Four of these join a cable socket to the circuit board in a sensor. Distances are from the floor of the plug's cup.

- Outward: a round contact of 1 mm, 7 mm long, to IEC 61076-2-101.
- The plastic floor is 2 mm thick, with a 0.97 mm hole. The pin is fitted from the inner side and must hold when the socket is pushed on and pulled off.
- Inward: a guide, 1 mm wide at the floor and 1.24 mm at its far end, runs back to 16 mm.
- Solder pads lie 16.8 to 20.8 mm back, on both faces of a 1.6 mm board. The pin's axis is 1.77 mm from the board's mid-plane.
- Current 100 mA, with 170 mA before the sensor cuts out.
- With four per sensor, 200,000 a year.

The distance to the board decides the shape. A pin of 1 mm all along would stand 0.47 mm off the pad, a wide gap for solder. The tail is therefore 1.7 mm thick and 4 mm long, which brings the gap to 0.12 mm. A 0.8 mm cone joins it to the pin, just behind the guide.

At 200,000 a year, turning would waste metal and time. The pin is cold-formed from brass wire of the tail's size and plated with nickel and gold for the contact.

In the floor it is nominally 0.03 mm tight. Its diameter there is held to +0.025 and -0, so that it is never loose on that account. A groove of 0.85 mm diameter, 0.4 mm wide, lies midway through the floor, and the plastic keys into it against push and pull.

The tip has a radius of 0.4 mm, which leads it through the hole and into the socket.

CAD program (CadQuery, mm):

```python
"""Contact pin. z = 0 is the floor of the plug's cup."""

import cadquery as cq

LENGTH = 70
BARREL_L = 40
FLANGE_T = 6.5
CAP_OUT = 12
CUP_DEPTH = 9.5
PIN_D = 1
PIN_OUT = 7
PIN_TIP_R = 0.4
PIN_GROOVE_D, PIN_GROOVE_W = 0.85, 0.4        # keys the pin in the plug's floor
TAIL_D, TAIL_L, TAIL_CONE = 1.7, 4, 0.8       # the four tails straddle the board and are soldered to its pads
PLUG_FLOOR = 2
NOSE_OUT = 1
BARREL_END = CAP_OUT + BARREL_L
SHELL_AT = BARREL_END - FLANGE_T
INSERT_AT = SHELL_AT - NOSE_OUT
CUP_FLOOR_AT = LENGTH - CUP_DEPTH
PIN_IN = CUP_FLOOR_AT - INSERT_AT             # length of a pin that lies in the insert


def section(*points):
    """A half section, from (diameter, z) corners, ready to revolve about z."""
    return cq.Workplane("XZ").polyline([(d / 2, z) for d, z in points]).close()


tail, low, high = -PIN_IN - TAIL_CONE, -(PLUG_FLOOR + PIN_GROOVE_W) / 2, -(PLUG_FLOOR - PIN_GROOVE_W) / 2
pin = (
    section((0, tail - TAIL_L), (TAIL_D, tail - TAIL_L), (TAIL_D, tail), (PIN_D, -PIN_IN), (PIN_D, low), (PIN_GROOVE_D, low),
            (PIN_GROOVE_D, high), (PIN_D, high), (PIN_D, PIN_OUT), (0, PIN_OUT))
    .revolve(360, (0, 0, 0), (0, 1, 0))
    .faces(">Z").edges().fillet(PIN_TIP_R)
)

result = pin
```
